Needed: a holder for the small sonar board in a reception robot's chest, 1,000 a year.

All positions are from the neck's axis, on the underside of the plate that the holder hangs from; y to the rear, z up.

- Two M3 threads in that plate, at x ±22, y -46.
- Round the axis, a rubber ring 48 across hangs below the plate, as do screw heads 7 across at x ±30, y ±24.
- The board is 66 x 30 x 1.6, upright, with holes on 58 x 22. Its centre belongs at x 0, z -27.1.
- Two transducers, 12 long, stand on the board's front. Their mouths belong at y -82, give or take 0.5, in openings that leave 0.45 mm round them. The moulded chest may be off sideways by a few tenths.
- The lead plugs into the middle of the board's rear, where solder joints also need 6 mm of air.
- Board and transducers weigh under 20 g.

The load is next to nothing; position is everything. A single bend in a 1.9 mm aluminium sheet gives a foot under the plate and an upright flange for the board, and I have it laser cut.

The piece is 72 wide, 6 more than the board. The foot ends at y -38, more than 10 mm short of the neck's screw heads. The flange's front is at y -62 and it hangs down 45, below the board's lower edge at 42.

Four 4.2 holes in the flange take press-in standoffs 8 long, which give the solder joints their air. From the flange's rear at -60.1, 8 + 1.6 + 12 puts the mouths at y -81.7.

For the chest's tolerance, the foot's holes are 3.8 for M3 screws. That allows 0.4 mm each way, so the fitter centres the transducers by eye and then tightens. A window of 24 x 22 behind the board lets the lead straight in.

CAD program (OpenSCAD, mm):

```openscad
// Sonar bracket.

$fn = 96;

WALL = 3;
CLINCH_HOLE = 4.2;
PLATE_T = 1.9;
BEND_R = 2;
SEAM_Z = 62;
TORSO_H = 106;
SONAR_Z = 136;
SONAR_BRACKET_W = 72;
SONAR_FOOT_Y = -38;
SONAR_FLANGE_Y = -62;
SONAR_FLANGE_H = 45;
BRACKET_SCREWS = [[-22, -46], [22, -46]];
SETTING_HOLE = 3.8;  // wide holes, to centre the transducers
SONAR_SCREWS = [58, 22];
SONAR_WINDOW = [24, 22];
TORSO_TOP = SEAM_Z + TORSO_H;
SONAR_DROP = TORSO_TOP - WALL - PLATE_T - SONAR_Z;
CORNER_R = 4;
eps = 0.01;

function corners(size) = [for (i = [-1, 1], j = [-1, 1]) [i * size[0] / 2, j * size[1] / 2]];

// The area behind and below one skin of the sheet, rounded at the bend.
module bend_side(inset, radius, over = 0) {
    y = SONAR_FLANGE_Y + inset;
    hull() {
        translate([y + radius, -inset - radius]) circle(radius);
        polygon([
            [SONAR_FOOT_Y + over, -inset],
            [SONAR_FOOT_Y + over, -SONAR_FLANGE_H - over],
            [y, -SONAR_FLANGE_H - over]
        ]);
    }
}

// The section of the bent sheet.
module bent_section() {
    difference() {
        bend_side(0, BEND_R + PLATE_T);
        bend_side(PLATE_T, BEND_R, eps);
    }
}

module holes(places, d) {
    for (p = places) translate(p) circle(d = d);
}

// What a rounded corner leaves over, about the centre of its arc.
module corner_waste(r) {
    difference() {
        square(r + eps);
        circle(r);
    }
}

module sonar_flange_holes() {
    offset(3) square([SONAR_WINDOW[0] - 6, SONAR_WINDOW[1] - 6], center = true);
    holes(corners(SONAR_SCREWS), CLINCH_HOLE);
}

module foot_cut() {
    translate([0, 0, -PLATE_T - eps])
        linear_extrude(PLATE_T + 2 * eps) children();
}

module flange_cut(z) {
    translate([0, SONAR_FLANGE_Y + PLATE_T + eps, z])
        rotate([90, 0, 0])
            linear_extrude(PLATE_T + 2 * eps) children();
}

difference() {
    rotate([90, 0, 90])
        linear_extrude(SONAR_BRACKET_W, center = true) bent_section();

    // rounded corners of the foot and the flange
    for (side = [0, 1]) mirror([side, 0, 0]) {
        foot_cut()
            translate([SONAR_BRACKET_W / 2 - CORNER_R, SONAR_FOOT_Y - CORNER_R])
                corner_waste(CORNER_R);
        flange_cut(-SONAR_FLANGE_H + CORNER_R)
            translate([SONAR_BRACKET_W / 2 - CORNER_R, 0])
                mirror([0, 1]) corner_waste(CORNER_R);
    }

    foot_cut() holes(BRACKET_SCREWS, SETTING_HOLE);
    flange_cut(-SONAR_DROP) sonar_flange_holes();
}
```
